A robot's counterbalance swings on a pin that one long M20 screw draws into a cast aluminium bracket. The screw's head lies on the far side of the bracket and must not sink into it.

- Bracket: flat round face, about Ø92, with a central Ø22 hole. The wall there is 22 mm thick. The hollow behind it is 84 mm wide at the hole, round above and open downward.
- Screw: M20 with a Ø30 head, drawn to 40 kN.
- The aluminium yields at 172 MPa. To keep the preload over years, stay under 60 MPa beneath the head.
- The screw can spare up to 10 mm of its length for this part.
- It is exposed to spatter and to passing hands.
- One per robot, 1,200 a year.

Straight on the aluminium, the head would bear on π/4 × (30² − 22²) = 327 mm² and press with 122 MPa, twice what is allowed. A steel disc spreads that.

At 8 mm thick, the load widens at 45° from Ø30 to about Ø46. That gives 1,280 mm² and 31 MPa, and stays inside the 10 mm that the screw can spare.

The disc is Ø85, so it also spans the hollow's 84 mm width at the hole and still lies within the bracket's face. The bore is Ø22, like the hole behind it.

C45 turned from bar suits so simple a shape, and is hard enough under the screw head. A 2 mm chamfer takes the outer edge off for passing hands, and the surface is blackened.

The model, in build123d:

```python
"""Pivot disc."""

from math import dist, radians, tan
from typing import NamedTuple
from build123d import *

X = Vector(1, 0, 0)
Y = Vector(0, 1, 0)
Z = Vector(0, 0, 1)
CLEAR = {3: 3.4, 4: 4.5, 5: 5.5, 6: 6.6, 8: 9, 10: 11, 12: 13.5, 16: 17.5, 20: 22}


class Seat(NamedTuple):
    """A bored or circle-milled seat with its lead-in; rough is the diameter that is open before the cut, cone the lead-in's whole angle."""
    at: Vector
    into: Vector
    d: float
    depth: float
    rough: float = 0
    lead: float = 1
    cone: float = 90


def facing(at, way):
    return Plane(at, x_dir=Y if abs(way.X) > 0.9 else X if abs(way.X) < 1e-9 else Z.cross(way), z_dir=way)


def rounded_path(corners):
    """A closed outline through corners (x, y) or (x, y, radius), as runs (from, to, radius): 0 straight, positive turning left."""
    turns = []
    for before, here, after in zip(corners[-1:] + corners[:-1], corners, corners[1:] + corners[:1]):
        p, r = Vector(*here[:2]), here[2] if len(here) > 2 else 0
        a, b = (Vector(*before[:2]) - p).normalized(), (Vector(*after[:2]) - p).normalized()
        back = r / tan(radians(a.get_angle(b)) / 2)
        turns.append((tuple(p + a * back)[:2], tuple(p + b * back)[:2], r if a.cross(b).Z < 0 else -r))
    runs = [run for turn, then in zip(turns, turns[1:] + turns[:1]) for run in (turn, (turn[1], then[0], 0))]
    return [run for run in runs if dist(run[0], run[1]) > 1e-6]


def outline(corners):
    with BuildSketch() as sketch:
        with BuildLine():
            for a, b, r in rounded_path(corners):
                RadiusArc(a, b, -r) if r else Line(a, b)
        make_face()
    return sketch.sketch


def chamfered(profile):
    """A lathe profile of (diameter, z) or (diameter, z, chamfer) as plain (radius, z) points."""
    points = [Vector(c[0] / 2, c[1]) for c in profile]
    out = []
    for k, (corner, p) in enumerate(zip(profile, points)):
        out += [p + (q - p).normalized() * corner[2] for q in (points[k - 1], points[(k + 1) % len(points)])] if len(corner) > 2 else [p]
    return [(p.X, p.Y) for p in out]


def turn(profile, plane=Plane.XY, mode=Mode.ADD):
    section = Plane(plane.origin, x_dir=plane.x_dir, z_dir=-plane.y_dir)
    revolve(section * outline(chamfered(profile)), Axis(plane.origin, plane.z_dir), mode=mode)


def tube(bore, d, z0, z1):
    return [(bore, z0), (d, z0), (d, z1), (bore, z1)]


def cutter(cut):
    """What one hole or seat takes away, along +z from its mouth."""
    if isinstance(cut, Seat):
        steps = [(cut.d + 2 * cut.lead, 0)] * bool(cut.lead) + [(cut.d, cut.lead / tan(radians(cut.cone / 2))), (cut.d, cut.depth), (0, cut.depth)]
    else:
        steps = [(cut.sink[0], 0), cut.sink, (cut.d, cut.sink[1])] if cut.sink else [(cut.d, 0)]
        steps += [(cut.d, cut.depth)] + [(cut.drill, z) for z in sorted({cut.depth, cut.drilled})] * (cut.kind != "drill" and not cut.through)
        steps += [(0, cut.drilled + (not cut.through) * cut.drill / 2 * tan(radians(90 - cut.point / 2)))]
    with BuildPart() as part:
        turn([(0, 0), *steps])
    return part.part


def machine(cuts):
    for cut in cuts.values():
        shape = cutter(cut)
        with Locations(*(facing(at, cut.into) for at in ([cut.at] if isinstance(cut, Seat) else cut.at))):
            add(shape, mode=Mode.SUBTRACT)


def turned(profile, *grooves, cuts=None):
    with BuildPart() as part:
        turn(profile)
        for groove in grooves:
            turn(tube(*groove), mode=Mode.SUBTRACT)
        machine(cuts or {})
    return part.part


PIVOT_DISC = [(CLEAR[20], 0), (85, 0), (85, 8, 2), (CLEAR[20], 8)]

result = turned(PIVOT_DISC)
```
